A brushless motor, 35 mm across, has to sit on top of a square tube only 15 mm wide with 1 mm walls, and this part goes between them. From the motor's axis, its M3 threads (7 mm deep) lie at 9.5 mm either way along the tube and 12.5 mm either way across it; four 4 mm air inlets lie on a 12.5 mm radius, midway between those directions, and the shaft's end with a 7.2 mm circlip turns just above the mounting face. The motor lifts with 14 N and twists with up to 0.3 N·m, outdoors in dry weather, and six parts are needed a year.

Two of the motor's four threads lie outside the tube, so something flat must reach them. A 33 mm disc does, with 2.4 mm of metal left outside the outer holes, and stays within the motor's outline.

It is laser-cut from 2 mm 6061-T6 sheet and anodised; a flat part with plain holes needs nothing more. The two screws along the tube clamp tube wall, disc and motor together. The two across hold only disc and motor, their heads beside the tube. At 2 mm, one M3 x 8 screw suits both places: 5 mm of thread in the first pair, 6 mm in the second, and neither reaches the end of the 7 mm thread.

A 9 mm centre hole keeps the disc away from the turning shaft and its circlip. Four 4 mm holes continue the air inlets; the tube covers only the inner edge of each.

The part in CadQuery (millimetres):

```python
"""Motor plate."""

import cadquery as cq

M3_CLEAR = 3.2
MOTOR_PLATE = (33, 2)
MOTOR_HOLES = [(-9.5, 0), (9.5, 0), (0, -12.5), (0, 12.5)]  # M3 on 19 and 25 centres
MOTOR_VENTS_AT, MOTOR_VENT = 12.5, 4

plate = (
    cq.Workplane("XY")
    .circle(MOTOR_PLATE[0] / 2)
    .extrude(MOTOR_PLATE[1])
    .faces(">Z")
    .workplane(origin=(0, 0, 0))
    .hole(9)  # room for the shaft's circlip
    .pushPoints(MOTOR_HOLES)
    .hole(M3_CLEAR)
    .polarArray(MOTOR_VENTS_AT, 45, 360, 4)  # under the motor's air inlets
    .hole(MOTOR_VENT)
)

result = plate
```
